- Closes a hand hole in the round pedestal of an outdoor hydraulic boom. A fitter opens it only to reach the hose joints inside.
- The pedestal wall is 645 outside and 156 high between two flanges that stand out 77 from it. Flange welds run along both edges.
- The hole spans 54° of the wall and is 100 high, centred at mid-height.
- Threads in the wall, from the hole's centre: four M8, 32° to each side, 25 up and down.
- Bolts on the lower flange leave about 20 of free depth in front of the wall. Their heads stand 15.5 up from that flange; screw ends stand 10 down from the upper one.
- It keeps out stones, dust and splashes; no pressure, no load. 40 a year.

Nothing loads this cover but thrown stones, so 3 mm S355 sheet is enough. It is laser-cut with its holes, rolled to the drum's 645 and painted.

It spans 70° and is 126 high. That laps the hole by 8°, or 45 mm, at each side, where the screws sit, and by 13 above and below. At top and bottom 15 mm stays free to the flanges, so the edges do not ride on the weld fillets. The bolt heads reach 0.5 above the lower edge, so the cover does not come straight off: draw it out 10, lift it 3, then take it away. Between heads and screw ends there is 130.5 for its 126.

The four holes are 9 mm for M8 screws, which leaves room for a roll radius that is slightly out. Corners are R10, for handling. It has no gasket: it sheds splashes but is not watertight.

The model, in FreeCAD:

```python
"""Hand hole cover. The origin is on the pedestal's axis, at the foot of its wall; the hole's centre is 78 up, at 142 degrees from X."""

import FreeCAD as App
import Part
from FreeCAD import Vector

ROOT = 0.1  # by which the cover's inside diameter exceeds the drum's outside
CLEAR = {5: 5.5, 6: 6.6, 8: 9, 10: 11, 12: 13.5, 16: 17.5, 20: 22, 24: 26}
DRUM_D = 645
PEDESTAL_H = 156
HAND_HOLE_BEARING = 142  # the hose joints inside are reached through it
WINDOW_R = 10
HAND_COVER_ACROSS, HAND_COVER_H, HAND_SCREWS = 70, 126, (64, 50)  # its screws' pitch: an angle and a height
COVER_T = 3


def rod_along(place, diameter, start, end):
    """A round from start to end along the placement's Z."""
    rod = Part.makeCylinder(diameter / 2, end - start, Vector(0, 0, start))
    return rod.transformed(place.toMatrix())


def hand_screw_places(radius):
    """Round the hand hole, with Z outward."""
    across, high = HAND_SCREWS
    return [
        App.Placement(Vector(0, 0, 0), App.Rotation(Vector(0, 0, 1), HAND_HOLE_BEARING + a * across / 2))
        * App.Placement(Vector(radius, 0, (PEDESTAL_H + b * high) / 2), App.Rotation(Vector(0, 1, 0), 90))
        for a in (-1, 1)
        for b in (-1, 1)
    ]


HAND_COVER_R = (DRUM_D + ROOT) / 2  # inside

foot = Vector(0, 0, (PEDESTAL_H - HAND_COVER_H) / 2)
cover = Part.makeCylinder(HAND_COVER_R + COVER_T, HAND_COVER_H, foot, Vector(0, 0, 1), HAND_COVER_ACROSS)
cover.rotate(Vector(0, 0, 0), Vector(0, 0, 1), HAND_HOLE_BEARING - HAND_COVER_ACROSS / 2)
cover = cover.cut(Part.makeCylinder(HAND_COVER_R, HAND_COVER_H, foot))

corners = [e for e in cover.Edges if isinstance(e.Curve, Part.Line) and abs(e.Length - COVER_T) < 0.01]
cover = cover.makeFillet(WINDOW_R, corners)

for place in hand_screw_places(HAND_COVER_R):
    cover = cover.cut(rod_along(place, CLEAR[8], -COVER_T, 2 * COVER_T))

result = cover
Part.show(result)
```
